- Upright post on which a mower's cutter unit slides up and down; two per mower, 60,000 a year.
- Datum: the foot of the post, in mm upward.
- Foot: fixed in a plastic seat of 7.95 bore, from 0 to 20.5.
- Top: steadied by a plastic socket of 8.4 bore, from 113 to a closed end at 119.
- On one post slide two polymer bushes of 8.1 bore, centres 46 apart; on the other, an ear with a slot 8.2 wide. The top of the sliding unit is at 109.5 in its highest normal position and travels 30 down from there.
- The unit may rise only 1 further, and a spring on one post pushes up with 20 N against whatever stops it.
- Side load: 50 N, 86 below the lower bush.
- Damp air, no lubrication.

The side load bends the post at the lower bush with 50 × 86 = 4,300 Nmm. For an 8 mm round section that gives 85 MPa, well under the yield of stainless 304, which also stays smooth for the bushes without plating.

The post is a plain 8 mm pin, 118 mm long. That is 0.05 mm over its seat, for a press fit, and leaves 1 mm under the socket's closed end, so the housing can close without pushing on the post. Both ends have 0.5 mm chamfers to lead them in.

The upper limit is a groove 7 mm in diameter, 110.5 mm from the foot, for a standard E-clip. A clip goes on after the sliding unit, which a formed head would not allow. The groove lies above the bushes' travel, where bending is low.

At this volume the pin is cut from ground 8 mm bar on an automatic lathe, which also turns the groove and the chamfers. It has no head to form, and little steel is wasted.

The model, in FreeCAD:

```python
"""Guide rod, upright on the z axis. Heights count from the lawn, so the foot of the post lies at z = 88.5."""

import FreeCAD as App
import Part
from FreeCAD import Vector

WALL = 3.5                  # large mouldings
TOWER_Z = 211
FLOOR_Z = 85
BUSH_FLANGE = (15, 1)
CLIP_GROOVE = 7
CLIP_T = 0.9
OVERTRAVEL = 1
GUIDE_D = 8
GUIDE_EAR = (141, 197)
GUIDE_END_PLAY = 1

GUIDE_CLIP_Z = GUIDE_EAR[1] + BUSH_FLANGE[1] + OVERTRAVEL

z0 = FLOOR_Z + WALL
z1 = TOWER_Z - WALL - GUIDE_END_PLAY
chamfer = 0.5

# rod with both end corners broken
shaft = Part.makeCylinder(GUIDE_D / 2, z1 - z0, Vector(0, 0, z0))
rims = [e for e in shaft.Edges if isinstance(e.Curve, Part.Circle)]
shaft = shaft.makeChamfer(chamfer, rims)

# clip groove
groove_w = CLIP_T + 0.05
groove_at = Vector(0, 0, GUIDE_CLIP_Z)
groove = Part.makeCylinder(GUIDE_D / 2 + 1, groove_w, groove_at).cut(
    Part.makeCylinder(CLIP_GROOVE / 2, groove_w, groove_at))
shaft = shaft.cut(groove)

result = shaft
Part.show(result)
```
